Sixteen battery cells are built into a frame that lies on its back on the bench, and is then lowered by hoist into a box. The frame needs a floor that spaces its three shelves and bears the cells; 2,000 a year. Positions are from the box's middle and bottom.

- The shelves' rear flanges lie on the floor, at heights 5.5 to 28, 311.7 to 334.2 and 617.9 to 640.4.
- M6 bolts pass through at ±40, ±120 and ±200, at heights 15, 321.2 and 630.9.
- Two tiers of eight cells, 3.2 kg each, rest on foam strips 470 x 30. The strips' middles are at heights 46, 292, 352.2 and 598.2.
- The frame's end plates come in to ±237.9.
- Two pilot studs in the box, with a flange 7.5 across, stand at ±224, height 653. They must guide the frame down and then, with a nut on each, hold it while the box is stood up, until the M6 bolts are in. The frame with its cells weighs about 66 kg.
- A resistor fills -205 to -105 from height 645 up.
- In the box, the rear wall backs the floor. Two fitters lift the pack, so weight counts.

The cells rest only near their ends, so the floor needs metal only there. I cut it from 1.2 mm DC01 by laser, with four windows of 206 x 212. They take out 1.6 kg and leave about 1.2.

What remains behind each end of a tier is a ledge that stands out from its shelf and reaches 2 mm past the foam. It carries half a tier, 8 x 3.2 x 9.81 / 2 = 126 N, about 20 mm from the shelf. Over 472 x 1.2² / 6 = 113 mm³ that is 22 MPa, so thin sheet is ample on bench and hoist.

The floor is 472 wide and clears the end plates by 1.9 mm a side. It ends level with the top shelf, below the resistor. Only two ears, 24 wide, rise higher, to reach the pilot studs.

Until the M6 bolts are in, the ears hang the frame from the studs: 66 x 9.81 / 2 = 324 N each. Beside the hole that is 324 / (16 x 1.2) = 17 MPa. The weight also sits about 50 mm ahead of the wall, which pulls each ear forward with some 25 N, 22 mm above the welds. Over 24 x 1.2² / 6 = 5.8 mm³ that is 95 MPa, and DC01 yields from 140.

All holes are 8 mm. That leaves 0.25 mm round the studs' flanges, and 1 mm round the bolts, so the floor never fights the shelves over position.

The model, in build123d:

```python
"""Frame floor. Spot welded to the three shelves in a jig, it spaces them and bears the cells on bench and hoist. Its ears go over the box's pilot studs. Drawn flat: heights run along y."""

from build123d import *

THIN = 1.2
CELL_T = 64
CELL_L = 280
POLE_PITCH = 240
SEPARATOR_T = 0.5
SWELL_SET = 1.7
LINER_T = 1
PITCH = CELL_T + SEPARATOR_T + SWELL_SET  # of the cells
TIER_PITCH = POLE_PITCH + PITCH
TIER_ZS = [169, 169 + TIER_PITCH]
STACK_Z = sum(TIER_ZS) / 2
FLOOR_W = 472
FLOOR_BAR = 20
FLOOR_LEDGE = 34
SHELF_H = 22.5
SHELF_LINE = 13
BAY_PLAY = 1.7
SHELVES = [*((z - CELL_L / 2 - LINER_T, -1) for z in TIER_ZS), (TIER_ZS[1] + CELL_L / 2 + LINER_T + BAY_PLAY, 1)]  # web's face, way of the flanges
BOLT_ZS = [z + way * SHELF_LINE for z, way in SHELVES]
REAR_PITCH = 80
REAR_XS = [REAR_PITCH * (k - 2.5) for k in range(6)]
PILOTS = [(-224, 653), (224, 653)]
PILOT_EAR = 24
UP = (Align.CENTER, Align.CENTER, Align.MIN)
DOWN = (Align.CENTER, Align.CENTER, Align.MAX)
REAR_HOLES = [(x, z) for z in BOLT_ZS for x in REAR_XS]

low, high, window = SHELVES[0][0] - SHELF_H, SHELVES[2][0] + SHELF_H, (FLOOR_W - 3 * FLOOR_BAR) / 2
with BuildPart() as floor:
    with BuildSketch() as plan:
        with Locations((0, low)):
            Rectangle(FLOOR_W, high - low, align=UP[1:])
        with Locations(*[(x, z + PILOT_EAR / 2) for x, z in PILOTS]):
            Rectangle(PILOT_EAR, 2 * PILOT_EAR, align=DOWN[1:])
        fillet(plan.vertices(), 3)
        with Locations((0, STACK_Z)), GridLocations(window + FLOOR_BAR, TIER_PITCH, 2, 2):
            RectangleRounded(window, CELL_L - 2 * FLOOR_LEDGE, 10, mode=Mode.SUBTRACT)
        with Locations(*REAR_HOLES, *PILOTS):
            Circle(4, mode=Mode.SUBTRACT)
    extrude(amount=THIN)

result = floor.part
```
